Between a steel stem and the plastic head of a tyre changer, this part passes on the tyre's force. The stem, a tube of 40 mm diameter and 3 mm wall, stands centred on its top; with the stem's axis as datum, two M6 screws come up through the head at 35 mm to either side, and one of them may pull with 2.5 kN. From below it lies in a recess shaped as a blunt diamond, 94 mm long along the screws' line, 48.7 mm wide at the middle, 16 mm at the ends and 6 mm deep. Rainwater in the stem leaves by an 8 mm hole in the head on the axis. Yearly need: 4,000.

The screw's pull bends the plate where it leaves the stem, 15 mm away. There it is 35 mm wide, and at 8 mm thick the stress is 2.5 kN × 15 mm / 372 mm³ = 101 MPa. In S355 that leaves reserve for the weld beside it.

The outline follows the recess: 90 mm long and 47 mm wide, with about 0.7 mm of room along the slanting sides and 2 mm at the ends, so a coated plate still drops in. Around the stem at least 3 mm of land remains for the weld. The screws get 6.6 mm clearance holes at 70 mm pitch, and an 8 mm hole in the middle drains the stem. It is a flat shape, so I cut it by laser, holes first, with rounded corners that hold the powder coat.

The model, in FreeCAD:

```python
"""Flange."""

import FreeCAD as App
import Part
from FreeCAD import Vector

FLANGE_L = 90
FLANGE_W = 50
FLANGE_END = 16
FLANGE_CORNER = 1.5
APEX_R = 20
FLANGE_T, DRAIN_D = 8, 8  # the stem drains through flange and head
SCREW_PITCH = 70  # the standard two-bolt duck head
SCREW_HOLE = 6.6

# The blunt diamond of the flange
half = [(FLANGE_L / 2, FLANGE_END / 2), (0, FLANGE_W / 2), (-FLANGE_L / 2, FLANGE_END / 2)]
points = [Vector(u, v, 0) for u, v in half + [(-u, -v) for u, v in half]]

outline = Part.makePolygon(points + [points[0]])
flange = Part.Face(outline).extrude(Vector(0, 0, FLANGE_T))

uprights = [e for e in flange.Edges if e.BoundBox.ZLength > FLANGE_T / 2]
apexes = [e for e in uprights if abs(e.CenterOfMass.x) < 0.01]
flange = flange.makeFillet(APEX_R, apexes)

uprights = [e for e in flange.Edges if e.BoundBox.ZLength > FLANGE_T / 2]
corners = [e for e in uprights if abs(e.CenterOfMass.x) > FLANGE_L / 2 - 0.01]
flange = flange.makeFillet(FLANGE_CORNER, corners)

for x, d in [(-SCREW_PITCH / 2, SCREW_HOLE), (SCREW_PITCH / 2, SCREW_HOLE), (0, DRAIN_D)]:
    flange = flange.cut(Part.makeCylinder(d / 2, FLANGE_T + 2, Vector(x, 0, -1)))

result = flange
Part.show(result)
```
